This part joins the outer tube of a drone's folding arm to the joint.

Datum: the plane where the joint's halves butt, on the arm's axis; x outward, y toward the pin, z up.
- Pin: 6 mm, vertical, at x = −9.5, y = 23.5. Two flanged brass bushes in the fork leave z = ±22.7 free between them. Disc springs on the pin draw their flanges, 15 mm across, onto the part with up to 1875 N, and this friction must hold the folded arm with its drive unit, however the frame is tilted.
- The arm folds 135°. The part must then stop on the fork's web, a face 8 mm from the pin's axis and parallel to the folded arm.
- Fixed tongue: a half ring on the −y side, inner radius 21.65, from x = 0 to 38.
- Tube: carbon, 40 mm outside, 37 inside, starting at x = 8.
- A locking sleeve slides over everything. Its bore narrows from 24.8 mm radius at x = 1.5 to 24.35 mm, and closes with a 20° cone between x = 46 and 51. An O-ring sits on the tube from x = 53.
- Load: 150 N upward at x = 364.
- Three leads, up to 4.2 mm, pass through.
- Outdoors, wet. 16,000 a year.

Knuckle, tube socket, cone and stop are too many shapes to machine 16,000 times a year, so this is a PA6-GF30 moulding with slides from both ends, and a third from the pin's side for the rivets' holes and seats.

The tube is bonded over 45 mm, from x = 8 to 53, with 0.1 to 0.3 mm for glue. A spigot 10 mm long supports it inside and leaves a 32.6 mm way for the leads. Two 4 mm rivets secure the bond. They sit at mid-height, where vertical bending is nil, and their heads are sunk so that the sleeve passes.

Beside the tongue the socket is only 1.5 mm thick. On the pin's side a half shell fills it out to 24.1 mm radius or a little more, so the sleeve closes on a full round. Beyond the tongue comes the 20° cone.

The knuckle is 45.4 mm high and fills the room between the bushes' flanges. Its nose meets the web up to 11 mm from the pin. The pin's hole is cored small, then drilled and reamed to 6 mm.

The flanges brake on a ring of 6 mm mean radius. With the full 1875 N and a friction of 0.2 that gives 2 × 0.2 × 1875 N × 6 mm = 4.5 Nm. With the frame on its side the bare arm takes about 0.3 Nm. The other 4.2 Nm hold a drive unit of 1.1 kg, 374 mm from the pin. The unit's weight isn't given and the friction is assumed, so the hold is still open: it must be tried wet, with the real drive unit.

CAD program (CadQuery, mm):

```python
"""Outer hinge half."""

import math
import cadquery as cq

TUBE_END_R = 672
JOINT_R = 344  # where the hinge halves butt
RIB_DRAFT = 0.55
PIN = (-9.5, 23.5)
PIN_D = 6
BLOCK_L = 13
KNUCKLE_R, KNUCKLE_HALF, KNUCKLE_RELIEF = 7.5, 22.7, 0.5
NOSE_OFF, NOSE_X, NOSE_CORE = 8, (-3, 1.5), (-4.7, -2.1, 4, 28.6, 1)  # the face that stops the fold, 11 mm out from the pin
BUSH_D = 9
TONGUE_L = 38
SHELL_R = 24.1
SHELL_ROOT_R = 24.45
SOCKET_R = 21.6
SOCKET_END = 53
SEAT_X, SEAT_ANGLE, SEAT_END_R = 46.5, 20, 22.3  # the cone that the sleeve draws itself onto; it backs the socket's mouth
TUBE_SPIGOT_L, TUBE_SPIGOT_T, GLUE_GAP = 10, 2.1, 0.1
RIVET_X, RIVET_SEAT, RIVET_D, RIVET_HEAD = (24, 36), 22.4, 4, (8, 1.3)  # ISO 15983, under the sleeve
TUBE_D, TUBE_WALL, TUBE_L = 40, 1.5, 320
TUBE_START = TUBE_END_R - TUBE_L - JOINT_R


def turned(points):
    """A solid of revolution about the tube's axis, from (x, radius) points."""
    return cq.Workplane("XZ").polyline(points).close().revolve(360, (0, 0), (1, 0))


def on_seat(r):
    """Where along the arm the sleeve's seat has that radius."""
    return SEAT_X + (SHELL_R - r) / math.tan(math.radians(SEAT_ANGLE))


def rivet_holes():
    """They lie on the neutral axis of the arm, in the thick half of the socket."""
    places = [(x, 0) for x in RIVET_X]
    return (
        cq.Workplane("XZ", origin=(0, RIVET_SEAT, 0))
        .pushPoints(places)
        .circle((RIVET_D + 0.1) / 2)
        .extrude(RIVET_SEAT - TUBE_D / 4)
        .pushPoints(places)
        .circle((RIVET_HEAD[0] + 0.6) / 2)
        .extrude(-4)
    )


def knuckle():
    """The pin's barrel, its two legs and the nose, all narrowing away from the middle plane."""
    x, y = PIN
    heel, nose = -BLOCK_L + 0.5, y + NOSE_OFF
    barrel = cq.Solid.makeCone(
        KNUCKLE_R,
        KNUCKLE_R - KNUCKLE_HALF * math.tan(math.radians(RIB_DRAFT)),
        KNUCKLE_HALF,
        cq.Vector(x, y, 0),
        cq.Vector(0, 0, 1),
    )
    body = cq.Workplane(obj=barrel)
    for outline in (
        [(heel, 6), (heel + 3, 6), (x, y), (heel, y)],
        [(NOSE_X[0], 6), (0.3, 6), (0.3, nose - 1.5), (NOSE_X[0], nose - 1.5)],
        [(x, y), (-3.3, y), (NOSE_X[1], nose - 2), (NOSE_X[1], nose), (NOSE_X[0], nose), (x, y + KNUCKLE_R - 0.5)],
    ):
        body = body.union(cq.Workplane("XY").polyline(outline).close().extrude(KNUCKLE_HALF, taper=RIB_DRAFT))
    body = body.mirror("XY", union=True)

    x0, x1, y0, y1, radius = NOSE_CORE
    core = (
        cq.Workplane("XY", origin=((x0 + x1) / 2, (y0 + y1) / 2, -KNUCKLE_HALF))
        .placeSketch(cq.Sketch().rect(x1 - x0, y1 - y0).vertices().fillet(radius))
        .extrude(KNUCKLE_HALF - 1, taper=RIB_DRAFT)
    )
    return body.cut(core).cut(core.mirror("XY"))


def outer_hinge():
    """The tube is bonded between the socket and a spigot, and riveted."""
    x, y = PIN
    heel, collar = -BLOCK_L + 0.5, TONGUE_L + 0.5
    bore, spigot, tip = TUBE_D / 2 + GLUE_GAP, TUBE_D / 2 - TUBE_WALL - GLUE_GAP, TUBE_START + TUBE_SPIGOT_L

    socket = turned([
        (0, 0), (SOCKET_END, 0), (SOCKET_END, SEAT_END_R - 0.3), (SOCKET_END - 0.3, SEAT_END_R),
        (on_seat(SEAT_END_R), SEAT_END_R), (SEAT_X, SHELL_R), (collar, SHELL_R), (collar, SOCKET_R), (0, SOCKET_R),
    ])
    # the half shell that makes the tongue up to a full round
    shell = turned([
        (heel, 0), (collar, 0), (collar, SHELL_R), (0, SHELL_ROOT_R), (0, SOCKET_R), (heel, SOCKET_R),
    ]).intersect(
        cq.Workplane("XY")
        .polyline([(heel, 2), (0, 2), (0, 0.3), (collar, 0.3), (collar, 30), (heel, 30)])
        .close()
        .extrude(30, both=True)
    )
    inside = turned([
        (heel - 6, 0), (SOCKET_END, 0), (SOCKET_END, bore + 0.2), (SOCKET_END - 18, bore),
        (TUBE_START, bore), (TUBE_START, spigot), (tip - 1, spigot - 0.1), (tip, spigot - 0.6),
        (tip, spigot - TUBE_SPIGOT_T + 0.15), (TUBE_START - 1, spigot - TUBE_SPIGOT_T),
        (TUBE_START - 3, spigot + 0.4), (heel - 6, spigot + 0.7),
    ])
    hinge = socket.union(shell).union(knuckle()).cut(inside).cut(rivet_holes())

    for side in (1, -1):
        relief = cq.Solid.makeCone(
            BUSH_D / 2,
            BUSH_D / 2 - KNUCKLE_RELIEF,
            KNUCKLE_RELIEF,
            cq.Vector(x, y, side * KNUCKLE_HALF),
            cq.Vector(0, 0, -side),
        )
        hinge = hinge.cut(cq.Workplane(obj=relief))  # the flange brakes on the outer ring only
    pin = cq.Workplane("XY", origin=(x, y, -KNUCKLE_HALF)).circle(PIN_D / 2).extrude(2 * KNUCKLE_HALF)
    return hinge.cut(pin)


result = outer_hinge()
```
